- Holds the M3 × 0.5 hand screw that locks the turning course ring of a pocket compass. 3,000 a year.
- Datum: the point where the screw's axis, horizontal and radial, meets the Ø60 outside of the upright brass case.
- The case's rim is 2.4 mm below the datum. Above the rim turns the Ø59.4 ring that the screw presses.
- The wall is 0.9 to 1 mm thick, with solid brass behind it from 2.4 to 8.8 mm below the datum. A 7BA thread waits there, 6.2 mm below. Further down the wall is hollow as far as the floor, whose outside is 21.9 mm below.
- When tight, the screw's shoulder is 3.9 mm from the wall and its Ø11.4 knob 4.3 mm.
- The shut lid has a notch here, 10 mm wide and reaching 5 mm above the datum.
- Finger torque is 0.25 N m. Outdoor use; nothing magnetic.

With 0.25 N m on an M3 thread the screw pushes back with about 0.25/(0.13 × 0.003) = 640 N, 6.2 mm above the only fixing. The bracket therefore works as a lever. I run it down to a heel 16 mm below the screw, where the case's floor stiffens the wall.

The bending moment peaks at the fixing hole: 640 × 6.2 = 3,970 N mm. I make the waist 9.4 mm wide there and the piece 3.5 mm thick. Less the countersunk hole, that leaves a section modulus of about 12.8 mm³ and 310 MPa. Free-cutting brass would be at its yield, so this is hard phosphor bronze.

The fixing is countersunk because the knob passes over it, and a raised head would foul. The boss is 7 mm wide and clears the lid's notch by 1.5 mm a side. The piece is milled from bar, its back hollowed to the 30 mm radius of the case, and painted with the thread masked.

The model, in FreeCAD:

```python
"""Clamp bracket. The clamp screw's axis is z, pointing out from the case wall; the foot lies toward +x."""

from math import asin, cos, degrees, radians, sin

import FreeCAD as App
import Part
from FreeCAD import Vector

CASE_D = 60
BA7_CLEAR = 2.7
CSK_D = 4.4
CSK_RIM = 0.2
FIX_Z = 17.2
CASE_R = CASE_D / 2
CLAMP_Z = 23.4
BOSS_D, BRACKET_T = 7, 3.5
BRACKET_W = 9.4
HEEL_D, HEEL_DROP = 6, 16  # bears where the case's bottom backs the wall
CLAMP_D = 3
BRACKET_HOLE = CLAMP_Z - FIX_Z


def polar(angle, r):
    return r * cos(radians(angle)), r * sin(radians(angle))


BRACKET_ROUNDS = [(0, BOSS_D / 2), (BRACKET_HOLE, BRACKET_W / 2), (HEEL_DROP, HEEL_D / 2)]


def bracket_flank():
    """One side of the outline: the ends of the two straights that join boss, wide middle and heel."""
    points = []
    for (x0, r0), (x1, r1) in zip(BRACKET_ROUNDS, BRACKET_ROUNDS[1:]):
        x, y = polar(90 + degrees(asin((r1 - r0) / (x1 - x0))), 1)
        points += [Vector(x0 + r0 * x, r0 * y, BRACKET_T), Vector(x1 + r1 * x, r1 * y, BRACKET_T)]
    return points


flank = bracket_flank()
far_flank = [Vector(p.x, -p.y, p.z) for p in flank]

# drawn toward -x, which keeps the cylinder's seam away from the bracket
case = Part.makeCylinder(CASE_R, CASE_D, Vector(CASE_D / 2, 0, -CASE_R), Vector(-1, 0, 0))

outline = [
    Part.LineSegment(flank[0], flank[1]),
    Part.Arc(flank[1], Vector(BRACKET_HOLE, BRACKET_W / 2, BRACKET_T), flank[2]),
    Part.LineSegment(flank[2], flank[3]),
    Part.Arc(flank[3], Vector(HEEL_DROP + HEEL_D / 2, 0, BRACKET_T), far_flank[3]),
    Part.LineSegment(far_flank[3], far_flank[2]),
    Part.Arc(far_flank[2], Vector(BRACKET_HOLE, -BRACKET_W / 2, BRACKET_T), far_flank[1]),
    Part.LineSegment(far_flank[1], far_flank[0]),
    Part.Arc(far_flank[0], Vector(-BOSS_D / 2, 0, BRACKET_T), flank[0]),
]
bracket = Part.Face(Part.Wire([edge.toShape() for edge in outline])).extrude(Vector(0, 0, -BRACKET_T - 1))

clamp_hole = Part.makeCylinder(CLAMP_D / 2, BRACKET_T + 2, Vector(0, 0, -1))
fix_hole = Part.makeCylinder(BA7_CLEAR / 2, BRACKET_T + 2, Vector(BRACKET_HOLE, 0, -1))
csk_r = CSK_D / 2 + CSK_RIM
countersink = Part.makeCone(csk_r, 0, csk_r, Vector(BRACKET_HOLE, 0, BRACKET_T), Vector(0, 0, -1))

result = bracket.cut(case).cut(clamp_hole).cut(fix_hole).cut(countersink).removeSplitter()
Part.show(result)
```
